A tracked outdoor robot needs a blank plate on its tail, on which the owner later marks the serial number and inspection dates in a clear field of at least 75 × 40 mm. It sits on a flat, painted aluminium wall with two M4 threads on a level line, 48 mm to each side of the plate's centre; the wall stays flat for 40 mm above and below that line and 170 mm to each side. It carries no load, but meets rain, mud and the washing hose, and people brush past it. We need 40 a year.

The plate only has to lie flat, take marking and not rust, so 1 mm sheet of 5052 aluminium is enough. It stays bare, because paint would have to be cut through to mark it.

The outline is 108 × 50 mm. The two 4.5 mm holes lie 96 mm apart and give M4 screws 0.5 mm of play. Between screw heads of 7.6 mm there remain 88 mm by the full 50 mm for marking. Each hole's centre is 6 mm from the end, so the head sits wholly on the plate.

Corners are rounded to 3 mm so that they don't catch sleeves or cloths. Laser cutting makes outline and holes in one pass and needs no tool, which suits 40 pieces a year.

The model, in build123d:

```python
"""Data plate."""

from math import acos, sin, tan
from build123d import *

CLEAR = {3: 3.4, 4: 4.5, 5: 5.5, 6: 6.6, 8: 9.0, 10: 11.0, 12: 13.5}


def grid(xs, ys):
    return [(x, y) for x in xs for y in ys]


DATA_PLATE = (108, 50, 1)
DATA_PLATE_SCREWS = grid((-48, 48), [0])


def rounded_wire(corners):
    """A closed outline through corners (x, y) or (x, y, radius)."""
    points = [Vector(c[0], c[1]) for c in corners]
    spans = []
    for k, corner in enumerate(corners):
        here, radius = points[k], corner[2] if len(corner) > 2 else 0
        back, ahead = (points[k - 1] - here).normalized(), (points[(k + 1) % len(points)] - here).normalized()
        half = acos(back.dot(ahead)) / 2
        crown = here + (back + ahead).normalized() * (radius / sin(half) - radius) if radius else None
        spans.append((here + back * radius / tan(half), crown, here + ahead * radius / tan(half)))
    edges = []
    for k, (start, crown, end) in enumerate(spans):
        if (start - spans[k - 1][2]).length > 1e-6:
            edges.append(Edge.make_line(spans[k - 1][2], start))
        if crown is not None:
            edges.append(Edge.make_three_point_arc(start, crown, end))
    return Wire(edges)


def outline(corners, plane=Plane.XY):
    face = Face(rounded_wire(corners))
    return plane * (face if face.normal_at().Z > 0 else Face(rounded_wire(corners[::-1])))


def oblong(x0, x1, y0, y1, radius=0, plane=Plane.XY):
    return outline([(x0, y0, radius), (x1, y0, radius), (x1, y1, radius), (x0, y1, radius)], plane)


def centred(width, height, radius=0, plane=Plane.XY):
    return oblong(-width / 2, width / 2, -height / 2, height / 2, radius, plane)


def through(diameter, places, plane=Plane.XY):
    with Locations(plane), Locations(*places):
        Hole(diameter / 2, depth=2000)


with BuildPart() as plate:
    extrude(centred(*DATA_PLATE[:2], 3), DATA_PLATE[2])
    through(CLEAR[4], DATA_PLATE_SCREWS)

result = plate.part
```
